An arm that lifts a conveyor belt ends in a hollow box, and a round socket in that box holds the spindle of the lifting rollers. Two cross plates tie the socket to the box. You are designing the cross plate.

Inside, the box measures 146 mm between its two side plates and 150 mm between its back and belly. The socket is a tube of 125 mm outside diameter, in the middle. The two cross plates sit with their centres 105 mm apart along it.

When the lift stalls, the spindle bends the socket with 26.3 kN m in the plane of the side plates, and the pair must pass that on to them. Everything is joined permanently. Rain gets into the box from above and must be able to run out past these plates. 24 a year.

A moment of 26.3 kN m on plates 105 mm apart means 250 kN on each, pushing one way at the top and the other at the bottom. That load has to leave through the edges along the side plates.

I choose 20 mm S355, laser-cut to 150 x 146 mm, so that it fills the box and can be welded all round. The hole is 125.2 mm, which gives the socket 0.2 mm of play for fitting up. Between hole and side plate only 10 mm of steel remain, so the force takes a short way.

All four corners are cut off by 15 mm, and water drains through them. That leaves 120 mm of edge on each side: 250,000 / (2 × 120 × 20) = 52 MPa in shear. Placing the drains in the corners costs little, because the plate carries least there.

The model, in OpenSCAD:

```openscad
// Knee bulkhead.

$fn = 180;

FIT_UP = 0.2;  // play between pieces that are welded into each other
KNEE_W = 170;
KNEE_T = 12;
KNEE_SKIN = 10;
KNEE_ROOM = KNEE_W - 2 * KNEE_T;
SOCKET_D = 125;
BULKHEAD_T = 20;
BULKHEAD_DRAIN = 15;

// A rectangle around the origin with its corners cut at 45 degrees.
module chamfered_rectangle(long, wide, cut) {
    hull() {
        square([long - 2 * cut, wide], center = true);
        square([long, wide - 2 * cut], center = true);
    }
}

module bulkhead() {
    linear_extrude(height = BULKHEAD_T)
        difference() {
            chamfered_rectangle(KNEE_W - 2 * KNEE_SKIN, KNEE_ROOM, BULKHEAD_DRAIN);
            circle(d = SOCKET_D + FIT_UP);
        }
}

bulkhead();
```
